One side of a robot's forearm holds a belt drive that needs a cover. Take x rearward and z up from the wrist's pitch axis, depth outward from the forearm's milled seam.

Seam outline, arcs (x, z, radius) joined by tangents, minus meaning hollow: (0, 0, 60), (198, −374, −360), (422, 24, 86), (470, −36, 24), (458, 32, 28), (442, 80, 20), (310, −500, 598), (−23, 44, 20).

M5 threads: (−17, −50), (278, −15), (427, −54), (438, 92), (200, 80), (−22, 56).

Pulleys 44 mm across turn at (0, 0) and (286, 46); their screw heads reach 19 mm out. The cover takes knocks but no working load, and is visible. It must seal to IP54 on liquid sealant and come off for belt work. 400 a year.

The shell is 554 mm long and curved, with thick screw bosses. Sand-cast A356 gives that from a modest pattern, while an injection mould of this length is hard to repay at 400 a year.

It stands 28 mm deep with a 4.5 mm wall at face and rim. Its inner face is then 23.5 mm out and clears the pulley screws by 4.5 mm. Where the sides bend inward, 10 mm above the seam, the wall thins to between 3 and 4 mm, least at the lower rear corner; this is a narrow line with thicker metal on both sides, from which it fills. The sides lean inward all the way from seam to face, so the pattern draws straight out and the inside needs no separate core.

Six tapered bosses carry the screws. Counterbores of 10 mm sink the heads, which bear 7 mm above the seam, so the screws can be short. Only the seam is milled flat for the sealant; the outside stays as cast under paint.

The model, in CadQuery:

```python
"""Far cover. The wrist's pitch axis lies at x = -760, z = 0 and the seam at y = 82; +x is rearward, +y outward."""

import math
import cadquery as cq


def polar(r, angle, about=(0, 0)):
    return about[0] + r * math.cos(math.radians(angle)), about[1] + r * math.sin(math.radians(angle))


CLEAR = {3: 3.4, 4: 4.5, 5: 5.5, 6: 6.6, 8: 9, 10: 11, 12: 13.5}
SEAM_Y = 82
COVER_Y = 110
SEAM = ((-760, 0, 60), (-562, -374, -360), (-338, 24, 86), (-290, -36, 24), (-302, 32, 28), (-318, 80, 20), (-450, -500, 598), (-783, 44, 20))
COVER_FACE = ((-762, 2, 46), (-560, -358, -360), (-336, 2, 50), (-298, -24, 16), (-306, 32, 20), (-322, 73, 14), (-450, -500, 585), (-781, 38, 14))
BOLT_SIZE = 5
BOLT_GRIP = 7
COVER_BOLTS = [(-777, -50), (-482, -15), (-333, -54), (-322, 92), (-560, 80), (-782, 56)]
COVER_WALL = 4.5


def tangents(outline, grow=0):
    """Start, middle and end of each arc of an outline."""
    rings = [(u, v, r + grow) for u, v, r in outline]
    ways = [math.degrees(math.atan2(b[1] - a[1], b[0] - a[0]) - math.acos((a[2] - b[2]) / math.dist(a[:2], b[:2]))) for a, b in zip(rings, rings[1:] + rings[:1])]
    arcs = []
    for (u, v, r), come, go in zip(rings, ways[-1:] + ways, ways):
        turn = (go - come) % 360 if r > 0 else -((come - go) % 360)
        arcs.append([polar(r, come + turn * t, (u, v)) for t in (0, 0.5, 1)])
    return arcs


def contour(level, outline, grow=0):
    arcs = [[cq.Vector(u, level, v) for u, v in arc] for arc in tangents(outline, grow)]
    edges = []
    for arc, onward in zip(arcs, arcs[1:] + arcs[:1]):
        edges += [cq.Edge.makeThreePointArc(*arc), cq.Edge.makeLine(arc[2], onward[0])]
    return cq.Wire.assembleEdges(edges)


def between(low, high, share):
    return [tuple(a + (b - a) * share for a, b in zip(*pair)) for pair in zip(low, high)]


def cover_shell(wall=0):
    rings = [(SEAM_Y - 2 - bool(wall), 0), (SEAM_Y + 10, 0.1), (COVER_Y - 4 - wall * 0.7, 0.78), (COVER_Y - wall, 1 - wall / 25)]
    loft = cq.Solid.makeLoft([contour(y, between(SEAM, COVER_FACE, t), -wall) for y, t in rings], True)
    return cq.Workplane(obj=loft)


def cover_room():
    """The hollow of the cover, less a drafted boss round each bolt."""
    height = COVER_Y - (SEAM_Y - 5)
    boss = cq.Solid.makeCone(14 / 2 + height * math.tan(math.radians(4)), 14 / 2, height)
    bosses = (
        cq.Workplane("XZ", origin=(0, COVER_Y, 0))
        .pushPoints(COVER_BOLTS)
        .eachpoint(lambda loc: boss.moved(loc), useLocalCoordinates=True)
    )
    room = cover_shell(COVER_WALL)
    for solid in bosses.vals():
        room = room.cut(cq.Workplane(obj=solid))
    return room


cover = cover_shell().cut(cover_room())

# seam
cover = cover.cut(cq.Workplane(origin=(-549, SEAM_Y - 3, 15)).box(582, 3, 210, centered=(True, False, True)))

# counterbores and holes
seat = SEAM_Y + BOLT_GRIP
counterbores = (
    cq.Workplane("XZ", origin=(0, COVER_Y, 0))
    .pushPoints(COVER_BOLTS)
    .circle(10 / 2)
    .extrude(COVER_Y - seat)
)
holes = (
    cq.Workplane("XZ", origin=(0, seat, 0))
    .pushPoints(COVER_BOLTS)
    .circle(CLEAR[BOLT_SIZE] / 2)
    .extrude(BOLT_GRIP)
)

result = cover.cut(counterbores).cut(holes)
```
